Hang a NEMA 17 stepper (four M3 on 31 mm, 22 mm pilot, 220 g, 0.28 N m, face up to 70 °C) under an 8 mm plywood lid, with its mounting face 14 mm below the lid. Heights are from that face, on the motor's axis. A 60 mm disk turns with the shaft between 8.4 and 10.4 mm up. A photo switch, 6 mm wide and 12 mm high, straddles the disk's rim from the right, standing 4 mm up with its top in a recess of the lid; its 22 mm wide board is 37 mm from the axis, with screws 7.5 mm to each side and 9 mm up. A hub on the shaft has two set screws 6 mm up, which must be reached from the front and from the left. The lid takes fixings on a 58 mm square and has two 4.4 mm locating holes, 14 mm left of the axis and 34 mm in front of and behind it. Ten are made each year.

At 70 °C PETG comes close to softening under load, so this print is ASA. It is built up from the face that takes the motor, which keeps that face flat.

A 4 mm plate carries the motor, with a 22.4 mm hole for its pilot. At 0.28 N m each motor screw holds only 0.28 / (4 x 0.022) = 3 N. Four posts of 11 mm reach up to the lid. Their wood screws sit deep inside and clamp the top 6 mm.

Two 3 mm ribs join the posts at front and rear, 1.5 mm outside the disk. A 6 mm gap in the front rib lets the hex key through to one set screw, and the left side is open for the other.

Two 4 mm pegs fit the lid's holes. Both lie left of the axis, so the support goes in only one way round. On the right, two blocks guide the photo switch with 0.2 mm on each side and take its board's screws.

CAD program (CadQuery, mm):

```python
"""Motor support."""

import cadquery as cq

PLY = 8
WOOD_HEAD = 5
WOOD_CLEAR = 2.8
THICK_TAB = 6
PRINT_PILOT = 1.75
M3_CLEAR = 3.4
SLIP = 0.2
CRADLE_Z = 6
DISK_D = 60
MOTOR_HOLES = 31
MOTOR_PILOT = 22
MOTOR_Z = CRADLE_Z - 28
SUPPORT_THICK, SUPPORT_POSTS, SUPPORT_POST_D = 4, 58, 11
PEG_D = 4
PEG_HEIGHT = 3
PEGS = ((-14, -34), (-14, 34))
SENSOR_X = 24
SENSOR_FORK = (13, 6, 12)
SENSOR_BOARD, SENSOR_HOLE_Y, SENSOR_HOLE_Z = (22, 9.5), 7.5, 5
KEY_WAY = 6
LOW = (True, True, False)
SIDES = (-1, 1)

high = -PLY - MOTOR_Z
back, cheek = SENSOR_X + SENSOR_FORK[0], SENSOR_FORK[1] / 2 + SLIP
width = SUPPORT_POSTS + SUPPORT_POST_D

sensor_plate = (
    cq.Workplane("XY")
    .box(14, SENSOR_BOARD[0] + 2, SUPPORT_THICK, centered=LOW)
    .edges("|Z").fillet(2)
    .translate((back - 4, 0, 0))
)
support = (
    cq.Workplane("XY")
    .box(width, width, SUPPORT_THICK, centered=LOW)
    .edges("|Z").fillet(SUPPORT_POST_D / 2)
    .union(sensor_plate)
    .copyWorkplane(cq.Workplane("XY"))
    .circle(MOTOR_PILOT / 2 + SLIP)
    .rarray(MOTOR_HOLES, MOTOR_HOLES, 2, 2).circle(M3_CLEAR / 2)
    .cutBlind(SUPPORT_THICK)
)
posts = (
    cq.Workplane("XY")
    .rarray(SUPPORT_POSTS, SUPPORT_POSTS, 2, 2)
    .circle(SUPPORT_POST_D / 2)
    .extrude(high)
)
support = support.union(posts)

# stiffening ribs, and the way through one for the key of the hub's second set screw
rib_in, rib_out = DISK_D / 2 + 1.5, width / 2
ribs = (
    cq.Workplane("XY")
    .rarray(1, rib_in + rib_out, 1, 2)
    .rect(SUPPORT_POSTS, rib_out - rib_in)
    .extrude(high)
)
key_way = (
    cq.Workplane("XY")
    .box(KEY_WAY, SUPPORT_POSTS - DISK_D / 2, high - SUPPORT_THICK, centered=(True, False, False))
    .translate((0, -SUPPORT_POSTS, SUPPORT_THICK))
)
support = support.union(ribs).cut(key_way)

# two pegs set it in the lid, and only one way round
support = (
    support
    .union(cq.Workplane("XY").pushPoints(PEGS).circle(PEG_D / 2 + 1.5).extrude(high))
    .union(cq.Workplane("XY").pushPoints(PEGS).circle(PEG_D / 2).extrude(high + PEG_HEIGHT))
    .faces(">Z").edges().chamfer(0.6)
)

sensor_post = (
    cq.Workplane("XY")
    .polyline([
        (DISK_D / 2 + 1, cheek),
        (back - 0.8, cheek),
        (back, cheek + 0.8),
        (back, SENSOR_BOARD[0] / 2 + 1),
        (DISK_D / 2 + 1, SENSOR_BOARD[0] / 2 + 1),
    ])
    .close()
    .extrude(high - 1)
)
support = (
    support
    .union(sensor_post)
    .union(sensor_post.mirror("XZ"))
    .copyWorkplane(cq.Workplane("YZ", origin=(back, 0, SUPPORT_THICK + SENSOR_HOLE_Z)))
    .pushPoints([(i * SENSOR_HOLE_Y, 0) for i in SIDES])
    .hole(PRINT_PILOT, back - DISK_D / 2)
)

# seats for 2.5 mm countersunk wood screws, put in from below
head_d = WOOD_HEAD + 0.2
support = (
    support
    .copyWorkplane(cq.Workplane("YX"))
    .rarray(SUPPORT_POSTS, SUPPORT_POSTS, 2, 2)
    .hole(head_d, high - THICK_TAB)
    .copyWorkplane(cq.Workplane("YX", origin=(0, 0, high - THICK_TAB)))
    .rarray(SUPPORT_POSTS, SUPPORT_POSTS, 2, 2)
    .cskHole(WOOD_CLEAR, head_d, 90, high)
)

result = support
```
